At rest, an inkjet head's nozzles must be sealed against drying and light, and a syringe on the same cover must be able to draw UV ink through them. The head has a flat steel guard, 92 × 50 mm, with a 38 × 34 mm window; from the window's centre there are 3.4 mm holes at ±25, ±13 mm, the nozzle plate lies 0.5 mm below the guard's face, and a laser's nut begins 54 mm to one side. A bought foam seal, 34 × 30 mm and 4 mm thick, has to be squeezed by a quarter, and the syringe port, which closes itself when the syringe is taken off, has an M5 thread 5 mm long. The operator fits and removes the cover by hand, without tools; 200 a year.

The guard is steel, so magnets can hold the cap and no clip is needed. Two pockets, 6.1 mm across and 3 mm deep, take them at ±25 mm. Two 2.98 mm holes take press-fit pins that find the guard's holes; as the guard has four, the cap fits either way up.

The seal's squeeze sets the recess. The foam should close to 3 mm, and 0.5 mm of that is the nozzle plate's depth below the guard, so the recess is 2.5 mm deep. The cap's rim then lands on the guard and the squeeze cannot be overdone. Whether the magnets close the foam fully is to be tested.

The cap breathes through its port, as a vent hole would let the ink dry and the syringe draw air. With the port shut, closing the foam from 4 to 3 mm would squeeze the air inside it by up to a quarter, which raises its pressure by up to a third of a bar. The nozzles hold back only a few hundredths of a bar, so air would be pushed into them, and pulling the cap off would draw ink out. The cap therefore goes on and comes off with an open syringe barrel, its plunger out, in the port. The barrel is fitted by hand and holds the port open; the port shuts when the barrel is taken off. This belongs in the operator's instructions, as nothing on the cap prevents fitting it with the port shut.

The body is 62 × 44 × 8 mm, within the guard and clear of the laser. The 8 mm gives the port's M5 thread 5.5 mm below the recess; the hole there is 4.2 mm, as a 5 mm one would be too wide to tap. It is milled from 6061, because recess depth and flat rim matter and UV ink attacks many plastics. Black anodising keeps stray light down.

The part in OpenSCAD (millimetres):

```openscad
// Nozzle cap. It seals the nozzles at rest; a syringe on its port draws ink through tubes, dampers and head to prime or clear them.

$fn = 96;
eps = 0.01;

NOZZLE = [36, 32];
DOWEL_HOLE = 2.98;
NOZZLE_ROOM = [NOZZLE[0] + 2, NOZZLE[1] + 2, 4];
NOZZLE_CAP = [62, 44, 8];
CAP_MAGNETS = 50;
CAP_RECESS = 2.5;
MAGNET_HOLE = 6.1;
CAP_PINS = [for (i = [-1, 1]) [i * CAP_MAGNETS / 2, -26 / 2]];
PORT_TAP_DRILL = 4.2; // M5; an open syringe barrel in the port lets air through while the cap goes on or comes off

module rounded_rectangle(width, length, radius) {
    offset(r = radius)
        square([width - 2 * radius, length - 2 * radius], center = true);
}

// A hole from the top face down.
module hole(diameter, depth) {
    translate([0, 0, -depth])
        cylinder(d = diameter, h = depth + eps);
}

difference() {
    translate([0, 0, -NOZZLE_CAP[2]])
        linear_extrude(NOZZLE_CAP[2])
            rounded_rectangle(NOZZLE_CAP[0], NOZZLE_CAP[1], 6);

    translate([0, 0, -CAP_RECESS])
        linear_extrude(CAP_RECESS + eps)
            rounded_rectangle(NOZZLE_ROOM[0], NOZZLE_ROOM[1], NOZZLE_ROOM[2]);

    for (x = [-1, 1] * CAP_MAGNETS / 2)
        translate([x, 0, 0])
            hole(MAGNET_HOLE, 3);

    for (pin = CAP_PINS)
        translate(pin)
            hole(DOWEL_HOLE, NOZZLE_CAP[2] + eps);

    hole(PORT_TAP_DRILL, NOZZLE_CAP[2] + eps); // tapped M5 right through
}
```
